Straight guide rail on a loop track's rim, where movers are put on and taken off sideways. s runs along the 500 mm straight, u outward from the rim, heights from mid-plane.

- Tyres press at 45 degrees, at heights ±7.8: 160 N at u 4.8, 80 N at u 33.2. A mover's rollers span 70 mm; its jaws leave u 41 and heights ±13.5 free.
- Rim: M4 threads at s = 41.7, 108.3, 208.3, 258.3, 391.7, 441.7; 3 mm dowels, 2 mm proud, at s = 75, 175, 325, 425.
- Next rails: a fork takes this rail's end at s = -30; a tongue enters at s = 470, 19 mm wide, R3.5, widening to 39 mm over 26.5 mm. M3 draw screws at u 19, pins at u 14 and 24.
- A removable insert completes the track from u 28.5, s 395 to 470, on 3 mm pins at s = 404 and 454. Its ends slope out to s 370.6 and 494.4 at u 39. The M4 screws at s = 391.7 and 441.7 hold it too, with their heads sunk in it.
- A brush earths movers on the lower outer edge; the rail itself is earthed through the rim.
- 200 a year.

Tyres at 45 degrees need 45 degree flanks, so a groove 20 mm wide at its floor runs along the top and bottom and leaves a 7.2 mm web. The section is 39 x 22.2 mm. I mill it from 6061-T6 and hard anodise it against the rolling tyres; the lower 1 mm edge chamfer is masked for the brush. The seats of the four counterbored M4 screws must be masked as well: the coating insulates, and the charge leaves the rail through these screws to the rim.

From s = 395 the outer rib is cut away down to u 28.5, right to the end. The opening is 75 mm long where the rollers need 70. Its end slopes like the joints, so tyres cross gradually.

One end is a tapered tongue. The other is the inner half of a fork, with 0.2 mm of room at the next tongue's tip and none at its flank, where it seats; the cut-away takes its outer prong, which the insert has to supply. Windows of 14 x 30 mm give access to the draw screws behind 9 mm posts. A slot 3.03 mm wide sits on the rim's dowels and sets the height.

The insert's pin hole at s = 454 opens into a window, so that pin has only 2.5 mm of bearing. I accept this, as the other has its full depth.

The model, in build123d:

```python
"""Lock rail; the lock is the removable insert. x is u, y is s - 250, and z is the height from mid-plane."""

import math
from typing import NamedTuple
from build123d import *

MODULE_L, CURVE_L = 250, 500
STRAIGHT_L = 2 * MODULE_L
OVER_MODULES = 306.7
PATH_U = -20  # middle of the teeth
PATH_HALF = OVER_MODULES / 2 + PATH_U
EASE_ARC, PATH_EASE = 18, (1 / 8, 3 / 8, 5 / 8, 7 / 8)  # each clothoid is four tangent arcs, with these shares of the full curvature
SEAM = 0.25  # half of the joint between two modules
COIL_PITCH = MODULE_L / 15
RAIL_W, RAIL_Z, WEB_Z = 39, 22.2 / 2, 3.6
WEB_U = (9, 29)
RAIL_MID = sum(WEB_U) / 2
FLANK = RAIL_Z - WEB_Z
RIM_CHAMFER = 1  # the lower one is left bare, for the brushes
TIP_S, LAP, TIP_W, TIP_R, TIP_GAP, HORN_CUT = -30, 26.5, 19, 3.5, 0.2, 2
POST, WINDOW_W, WINDOW_R, LONG_WINDOW, SHORT_WINDOW = 9, 14, 3.5, 30, 19
LOCK_L = 75
RAIL_SINK = 5.5
RAIL_COILS, LOCK_COILS, CURVE_RAIL_COILS = (2, 6, 12, 15), (23, 26), (0, 4, 9, 14.5, 20, 25)  # screws stand opposite these coils
PIN_D, PIN_IN, PIN_SLOT_W, PIN_SLOT_DEPTH = 3, 4, 3.03, 2.3
JOINT_PIN_U, LOCK_PIN_S = (RAIL_MID - 5, RAIL_MID + 5), (404, 454)  # dowels keep the tracks level over the joints and the lock
PITCH = {2.5: 0.45, 3: 0.5, 4: 0.7, 5: 0.8, 12: 1.75}
UP = (0, 0, 1)


class Course:
    """The motor's path through a module: legs of (length, curvature) from a start that heads along +y."""

    def __init__(self, start, legs):
        self.start, self.legs = start, legs
        self.length = sum(length for length, _ in legs)

    def pose(self, s, u=PATH_U):
        (x, y), a, left = self.start, 0, s
        for length, bend in [*(self.legs if s > 0 else []), (math.inf, 0)]:
            run = min(length, left)
            chord = 2 * math.sin(bend * run / 2) / bend if bend else run
            x, y = x - chord * math.sin(a + bend * run / 2), y + chord * math.cos(a + bend * run / 2)
            a, left = a + bend * run, left - run
        return x + (u - PATH_U) * math.cos(a), y + (u - PATH_U) * math.sin(a), math.degrees(a)

    def at(self, s, u=0, z=0):
        """A frame with x outward and y along the path."""
        x, y, a = self.pose(s, u)
        return Location((x, y, z), (0, 0, a))

    def spans(self, s0, s1):
        marks = [sum(length for length, _ in self.legs[:k]) for k in range(1, len(self.legs))]
        marks = [s0, *(m for m in marks if s0 < m < s1), s1]
        return list(zip(marks, marks[1:]))

    def edges(self, u, s0, s1):
        found = []
        for a, b in self.spans(s0, s1):
            p, m, q = (self.pose(s, u) for s in (a, (a + b) / 2, b))
            found.append(Edge.make_three_point_arc(p[:2], m[:2], q[:2]) if q[2] - p[2] > 1e-6 else Edge.make_line(p[:2], q[:2]))
        return found

    def band(self, u0, u1, s0=SEAM, s1=None):
        """The strip between two offsets; it ends as far from the end as it begins from the start."""
        s1 = self.length - s0 if s1 is None else s1
        ends = [Edge.make_line(self.pose(s, u0)[:2], self.pose(s, u1)[:2]) for s in (s0, s1)]
        return upward(Face(Wire([*self.edges(u0, s0, s1), *self.edges(u1, s0, s1), *ends])))

    def inside(self, u, s0=SEAM):
        """All that a curve encloses within one offset."""
        s1 = self.length - s0
        return upward(Face(Wire([*self.edges(u, s0, s1), Edge.make_line(self.pose(s0, u)[:2], self.pose(s1, u)[:2])])))

    def row(self, count, pitch):
        return [self.length / 2 + (k - (count - 1) / 2) * pitch for k in range(count)]

    @property
    def coils(self):
        return self.row(round(self.length / COIL_PITCH), COIL_PITCH)

    @property
    def teeth(self):
        return self.row(2 * len(self.coils) - 1, COIL_PITCH / 2)


def half_turn(shares, centre=None):
    """A straight lead, easing arcs, an arc and the same backwards. Gives the course, its radius and its centre's y."""
    radius = PATH_HALF
    for _ in range(12):
        easing = [(EASE_ARC, share / radius) for share in shares]
        bend = Course((PATH_HALF, 0), [*easing, (math.pi * radius - 2 * EASE_ARC * sum(shares), 1 / radius), *easing[::-1]])
        x, depth, _ = bend.pose(bend.length / 2)
        radius += x
    lead = (CURVE_L - bend.length) / 2 if centre is None else centre - (depth - radius)
    return Course(bend.start, [(lead, 0), *bend.legs, (lead, 0)]), radius, lead + depth - radius


RAIL_RUN = Course((PATH_U, -STRAIGHT_L / 2), [(STRAIGHT_L, 0)])
CURVE, CURVE_R, CURVE_CENTRE = half_turn(PATH_EASE)


def upward(face):
    return face if face.normal_at().Z > 0 else -face


def plan(points, z=0):
    """A sketch seen from above."""
    return upward(Face(Wire.make_polygon([(x, y, z) for x, y in points])))


def section(points, y=0):
    """A sketch across the path, from (u, z) points."""
    return Face(Wire.make_polygon([(u, y, z) for u, z in points]))


def mirrored(points):
    return [(a, -b) for a, b in reversed(points)]


def rounded(face, radius, corners=None):
    """The sketch with all its corners rounded, or those nearest the given points."""
    return face.fillet_2d(radius, [face.vertices().sort_by_distance(c)[0] for c in corners] if corners else face.vertices())


def oblong(width, length, radius=0):
    face = Face.make_rect(width, length)
    return rounded(face, radius) if radius else face


def slab(sketches, z0, z1, mode=Mode.ADD):
    """Extrudes sketches of the plan between two heights."""
    extrude([Pos(0, 0, z0) * s for s in (sketches if isinstance(sketches, list) else [sketches])], z1 - z0, dir=UP, mode=mode)


def run_along(course, sketch, s0, s1, mode=Mode.ADD):
    """Carries a section along a course: extruded on the straight legs, revolved on the arcs."""
    legs = []
    for a, b in course.spans(s0, s1):
        start, turn = course.at(a), course.pose(b)[2] - course.pose(a)[2]
        if turn < 1e-6:
            legs.append(start * Solid.extrude(sketch, (0, b - a, 0)))
        else:
            legs.append(start * Solid.revolve(sketch, turn, Axis((PATH_U - (b - a) / math.radians(turn), 0, 0), UP)))
    add(legs, mode=mode)


def way(place, direction):
    """A direction of a frame, as seen from outside it."""
    return tuple(round(v, 6) + 0.0 for v in (place * Pos(*direction)).position - place.position)


def point(place, *local):
    return tuple((place * Pos(*local)).position)


class Bore(NamedTuple):
    """A hole: "drill", "flat" (a counterbore), "sink", "ream" or "tap". depth is what is usable; the drill goes on by spare."""
    at: tuple
    along: tuple
    d: float
    depth: float
    kind: str = "drill"
    fine: float = 0

    @property
    def pitch(self):
        return self.fine or PITCH[self.d]

    @property
    def core(self):
        return round(self.d - self.pitch, 2) if self.kind == "tap" else self.d - 0.2 * (self.kind == "ream")

    @property
    def spare(self):
        return round(1.7 * self.pitch, 1) if self.kind == "tap" else 0.6 * (self.kind == "ream")

    @property
    def tip(self):
        return {"flat": 0, "sink": 0.5}.get(self.kind, 0.3) * self.core

    def placed(self, place):
        return self._replace(at=point(place, *self.at), along=way(place, self.along))


def drill(bores):
    tools = []
    for b in bores:
        end = b.depth + b.spare
        full = b.depth if b.kind == "tap" else end
        outline = [(0, 0), (b.d / 2, 0), (b.d / 2, full), (b.core / 2, full), (b.core / 2, end), (0, end + b.tip)]
        tools.append(Plane(b.at, z_dir=b.along).location * Solid.revolve(section(list(dict.fromkeys(outline))), 360, Axis.Z))
    add(tools, mode=Mode.SUBTRACT)


def coil_s(index):
    return (index + 0.5) * COIL_PITCH


def tongue(gap=0):
    """The outline of a rail's tongue, tip at y = 0, drawn on past both edges of the rail."""
    lines = [((edge - tip) / LAP, tip) for edge, tip in ((0, RAIL_MID - TIP_W / 2), (RAIL_W, RAIL_MID + TIP_W / 2))]
    near, far = ([(tip + slope * y, y) for slope, tip in lines] for y in (-gap, LAP + 10))
    return rounded(plan(near + far[::-1]), TIP_R, near)


def rail_plan(course):
    """A rail from above: the tongue at its start, the fork at its end."""
    root = course.length + TIP_S
    beside = Pos(RAIL_W / 2, LAP / 2) * oblong(2 * RAIL_W, LAP + 8) - tongue()
    strip = course.band(0, RAIL_W, TIP_S - 1, root + LAP - HORN_CUT)
    return upward((strip - course.at(TIP_S) * beside - fork_place(course) * tongue(TIP_GAP)).face())


def fork_place(course):
    return course.at(course.length) * Pos(0, TIP_S)


def rail_windows(course):
    length = SHORT_WINDOW if course is CURVE else LONG_WINDOW
    return [end * Pos(RAIL_MID, k * (POST + length / 2)) * oblong(WINDOW_W, length, WINDOW_R) for end, k in ((course.at(TIP_S), 1), (fork_place(course), -1))]


def rail_screw_bores(course, coils, sunk=True):
    shank, head = Bore((RAIL_W, 0, 0), (-1, 0, 0), 4.5, RAIL_W + 0.5), Bore((RAIL_W, 0, 0), (-1, 0, 0), 8, RAIL_SINK, "flat")
    return [b.placed(course.at(coil_s(k))) for k in coils for b in ((shank, head) if sunk else (shank,))]


def draw_bores(course):
    """The screw that draws a joint tight passes the straight rail's post and is threaded in the curve's; a dowel lies on each side of it."""
    d, kind = (3, "tap") if course is CURVE else (3.4, "drill")
    holes = [(RAIL_MID, d, POST + 1.5, kind), *((u, PIN_D, PIN_IN + 0.3, "ream") for u in JOINT_PIN_U)]
    return [Bore((u, 0, 0), (0, k, 0), *size).placed(end) for end, k in ((course.at(TIP_S), 1), (fork_place(course), -1)) for u, *size in holes]


def lock_pin_bores(outward):
    return [Bore((LOCK_U, 0, 0), (outward, 0, 0), PIN_D, PIN_IN + 0.3, "ream").placed(RAIL_RUN.at(s)) for s in LOCK_PIN_S]


def rail_bores(course, lock=False):
    if course is CURVE:
        return draw_bores(course) + rail_screw_bores(course, CURVE_RAIL_COILS)
    last = rail_screw_bores(course, LOCK_COILS, sunk=False) + lock_pin_bores(-1) if lock else rail_screw_bores(course, LOCK_COILS[:1])
    return draw_bores(course) + rail_screw_bores(course, RAIL_COILS) + last


LOCK_U, LOCK_S = RAIL_MID + TIP_W / 2, STRAIGHT_L + TIP_S - LOCK_L / 2
INNER_GROOVE = [(WEB_U[0] - FLANK, RAIL_Z), (WEB_U[0], WEB_Z), (RAIL_MID + 3, WEB_Z), (RAIL_MID + 3, RAIL_Z)]
OUTER_GROOVE = [(RAIL_MID - 3, RAIL_Z), (RAIL_MID - 3, WEB_Z), (WEB_U[1], WEB_Z), (WEB_U[1] + FLANK, RAIL_Z)]
RIM_CORNER = [(RAIL_W - RIM_CHAMFER - 1, RAIL_Z + 1), (RAIL_W + 1, RAIL_Z - RIM_CHAMFER - 1), (RAIL_W + 1, RAIL_Z + 1)]


def lock_gap():
    """What the lock takes out of its rail's outer rib."""
    points = [(LOCK_U, -LOCK_L / 2), (2 * RAIL_W - LOCK_U, -LOCK_L / 2 - 2 * LAP), (2 * RAIL_W - LOCK_U, LOCK_L), (LOCK_U, LOCK_L)]
    return RAIL_RUN.at(LOCK_S) * rounded(plan(points), TIP_R, points[:1])


course = RAIL_RUN
inner = RAIL_RUN
outer = RAIL_RUN
lock = True

with BuildPart() as guide:
    slab(rail_plan(course), -RAIL_Z, RAIL_Z)
    for line, groove in ((inner, INNER_GROOVE), (outer, OUTER_GROOVE), (course, RIM_CORNER)):
        for points in (groove, mirrored(groove)):
            run_along(line, section(points), TIP_S - 2, line.length + 2, Mode.SUBTRACT)
    slab(course.band(-1, PIN_SLOT_DEPTH, TIP_S, course.length), -PIN_SLOT_W / 2, PIN_SLOT_W / 2, Mode.SUBTRACT)
    slab(rail_windows(course) + ([lock_gap()] if lock else []), -RAIL_Z, RAIL_Z, Mode.SUBTRACT)
    drill(rail_bores(course, lock))

result = guide.part
```
